A welded stainless gas tank, 784 mm wide inside, 650 mm deep and 1,040 mm high, holds dry air at 0.4 bar over the room for 30 years. Its 3 mm roof, floor and back can't carry that alone. One stiffener goes on the roof, one on the floor and two on the back, all along the width. One of those on the back lies inside the tank, where it may stand up to 40 mm off the wall: the end walls have ribs of their own, which reach to 42 mm from the back. It must also support two copper tails, 25 mm wide and 10 mm thick, that end 12 mm short of the wall. Seen from the stiffener's middle they lie at x = -355 and +25, 26 mm below its centre line. With 150 tanks a year, 600 are needed.

Bending in the wall grows with the square of its free span, so the stiffener should be wide. A channel 200 mm wide leaves 225 mm of roof on each side: 0.04 × 225² / (2 × 3²) = 112 MPa, acceptable for 304.

It is 4 mm stainless, laser cut and folded, 36 mm deep, and stands on its toes for welding. It carries a strip 425 mm wide: 0.04 × 425 × 784² / 8 = 1.3 kN m. With the wall between its toes it has about 21 cm³ of section modulus, so it sees some 60 MPa. The length of 780 mm leaves 2 mm at each end.

Two slots of 26 × 11 mm take the copper tails. All four pieces have them, so that one blank serves every place.

The model, in OpenSCAD:

```openscad
// Short rib. In the one that lies inside the tank, the slots hold the tails of the earth combs.

$fn = 96;

PANEL_W = 420;
NARROW_W = 400;
SHORT_W = 2 * NARROW_W;  // a block is the panels that share a tank
REAR_RIB_Z = 763;
RIB_W = 200;
RIB_D = 36;
RIB_T = 4;
COMB_U = -165;
COMB_Z = 732;
COMB_W = 25;
COMB_T = 10;

eps = 0.01;

// The panels' datums, from the middle of a block of that width.
function datums(w) = [for (s = [-1, 1]) s * (w - PANEL_W) / 2];

// A rectangle standing on y = 0, with its top corners rounded.
module arch(w, h, r) {
    hull() {
        translate([-w / 2, 0]) square([w, h - r]);
        for (s = [-1, 1])
            translate([s * (w / 2 - r), h - r]) circle(r);
    }
}

// A channel along x, standing on its toes in z = 0.
module channel(length, w, depth, t) {
    rotate([90, 0, 90])
        linear_extrude(length, center = true)
            difference() {
                arch(w, depth, 2 * t);
                translate([0, -eps]) arch(w - 2 * t, depth - t + eps, t);
            }
}

w = SHORT_W;

difference() {
    channel(w - 20, RIB_W, RIB_D, RIB_T);
    for (u = datums(w))
        translate([u + COMB_U, COMB_Z + COMB_T / 2 - REAR_RIB_Z, RIB_D - RIB_T / 2])
            cube([COMB_W + 1, COMB_T + 1, RIB_T + 2 * eps], center = true);
}
```
